A running fan must hang in its carrier without passing on vibration. Eight of these fasteners do that in each unit, so we need 4,000,000 a year. They go in from outside, by hand or machine, with no second piece behind.

Depths from the carrier frame's outer face:
- 0 to 1.6 mm: a round seat, 7.8 mm across
- 1.6 to 3.6 mm: a 5.2 mm hole
- 3.6 to 6.2 mm: a 6.6 mm bore
- 6.7 to 10.0 mm: the fan's flange, with a 4.3 mm hole
- beyond: 5.5 mm across is free for 27 mm while the fasteners go in; the unit's plug and latches, fitted later, leave six of the eight less, down to 5 mm

The fastener must keep frame and flange at this spacing and press the frame lightly outward. In a 10 g knock each one takes 1.6 N. Air reaches 45 °C.

Soft and springy, yet stable for years in warm air: that is silicone. Liquid silicone fills a mould parted along the pin's axis, so every step in the profile comes out freely.

The head, 6.6 mm across and 1.6 mm thick, sits in the seat with play all round. A 5.2 mm shank fills the frame's hole. Behind it a collar starts at 6 mm and tapers to 5.2 mm, so it can be drawn through the hole but not slip back. The collar is 0.2 mm longer than the space to the flange, which presses the frame outward.

A 4.3 mm neck fills the flange's hole, and a 5 mm barb opens behind it. The neck's 14.5 mm² carries 1.6 N at 0.11 MPa.

The barb tapers to a 3 mm waist and a 3.4 mm ball, which lead it in. A tail 2 mm across and 20 mm long runs on from the ball and pulls the pin home. When the collar meets the frame's hole, the ball's end is still 1 mm inside the flange's hole, so without the tail there would be nothing to grip; the tail stands 19 mm out of the flange by then. With the pin home it ends at 34.3 mm, within the 37 mm that are free. It is then cut off at the ball, which leaves a 2 mm flat at 14.3 mm, 4.3 mm behind the flange, where at least 5 mm stay free. The model shows the pin as moulded, with its tail.

The model, in CadQuery:

```python
"""Isolator pin. Head and collar hold the frame; collar and barb hold the fan's flange."""

import math
import cadquery as cq

DRAFT = 0.6  # slope of the flange's inner face; 3.6 thick at the fan's middle, the flange thins toward the pins
SLOPE = math.tan(math.radians(DRAFT))
PITCH, PIN_HOLE = 50, 4.3  # standard 60 mm fan holes
FLANGE = 3.6
FRAME_T = 5.2
FLOAT_GAP = 1.5  # between frame and fan
SEAT_DEPTH = 1.6
SEAT_WEB = 2
SEAT_HOLE = 5.2
HEAD_D, WAIST_D, TIP_D, PIN_L = 6.6, 3, 3.4, 14.3
BARB_D = 5  # wide enough to catch behind the standard hole
PIN_COLLAR_D, PIN_PRELOAD = 6, 0.2  # a cone that is pulled through the frame, then presses it outward
PULL_D, PULL_L = 2, 20  # the tail that the pin is pulled home by; it is then cut off at the ball, at PIN_L

seat, neck, collar, flange = SEAT_HOLE / 2, PIN_HOLE / 2, SEAT_DEPTH + SEAT_WEB, FRAME_T + FLOAT_GAP
barb, ball = flange + FLANGE - SLOPE * (PITCH - BARB_D) / 2, PIN_L - math.sqrt(TIP_D ** 2 - PULL_D ** 2) / 2
pin = (
    cq.Workplane("XZ")
    .moveTo(0, 0)
    .lineTo(HEAD_D / 2, 0)
    .lineTo(HEAD_D / 2, SEAT_DEPTH)
    .lineTo(seat, SEAT_DEPTH)
    .lineTo(seat, collar)
    .lineTo(PIN_COLLAR_D / 2, collar)
    .lineTo(seat, flange + PIN_PRELOAD)
    .lineTo(neck, flange + PIN_PRELOAD)
    .lineTo(neck, barb)
    .lineTo(BARB_D / 2, barb)
    .lineTo(BARB_D / 2, barb + 0.5)
    .lineTo(WAIST_D / 2, barb + 1.8)
    .lineTo(WAIST_D / 2, ball - math.sqrt(TIP_D ** 2 - WAIST_D ** 2) / 2)
    .threePointArc((TIP_D / 2, ball), (PULL_D / 2, PIN_L))  # ball tip, which runs into the tail
    .lineTo(PULL_D / 2, PIN_L + PULL_L)
    .lineTo(0, PIN_L + PULL_L)
    .close()
    .revolve(360, (0, 0, 0), (0, 1, 0))
    .faces("<Z")
    .edges()
    .fillet(0.3)
)

result = pin
```
